Inside a robot's hollow upper arm, leads leave a moving loop through a window and run on at rest. Something must hold them in that window, so that the loop's motion doesn't travel up the arm and chafe them.

The window is left as cast: 28 by 22 mm with 5 mm corner radii, and straight for 13 mm. Centred in it, the leads form a block of 18 by 14 mm, the longer side along the 28 mm. They arrive with plugs of 11 by 22 mm fitted, which go through the empty window first. The loop beside it is greased. Each arm has two such windows, which makes 600 pieces a year.

A rubber block that is squeezed into the window can hold the leads and take up the rough cast surface. The outside is 28.8 by 22.8 mm, 0.4 mm over size on every side. The opening is exactly the leads' 18 by 14 mm, so the squeeze passes on to them. Walls of 5.4 and 4.4 mm leave enough rubber to give.

A cast window can vary by as much as the squeeze, so the grip needs a trial on the first castings.

The opening has no room for a plug beside the other leads, so a 0.5 mm slit through one long wall lets the leads in sideways. At 12 mm thick the block stays within the 13 mm of straight wall. It has one outline throughout, so it is laser-cut from NBR sheet, which stands grease.

CAD program (CadQuery, mm):

```python
"""Arm cable sleeve."""

import cadquery as cq

ARM_POWER_D = 5
SIGNAL_D = 4
BAND_H = 14
BAND_W = (2 * ARM_POWER_D, 2 * SIGNAL_D)
SLEEVE_T = 12
SLEEVE_SQUEEZE = 0.4
ARM_WINDOW = (28, 22)

wide, high = (size + 2 * SLEEVE_SQUEEZE for size in ARM_WINDOW)
thickness = SLEEVE_T

outside = (
    cq.Workplane("XY")
    .rect(wide, high)
    .extrude(thickness)
    .edges("|Z")
    .fillet(5)
)
opening = (
    cq.Workplane("XY")
    .rect(sum(BAND_W), BAND_H)
    .extrude(thickness)
    .edges("|Z")
    .fillet(1)
)
slit = cq.Workplane("XY").center(0, 10).rect(0.5, 20).extrude(thickness)

result = outside.cut(opening).cut(slit)
```
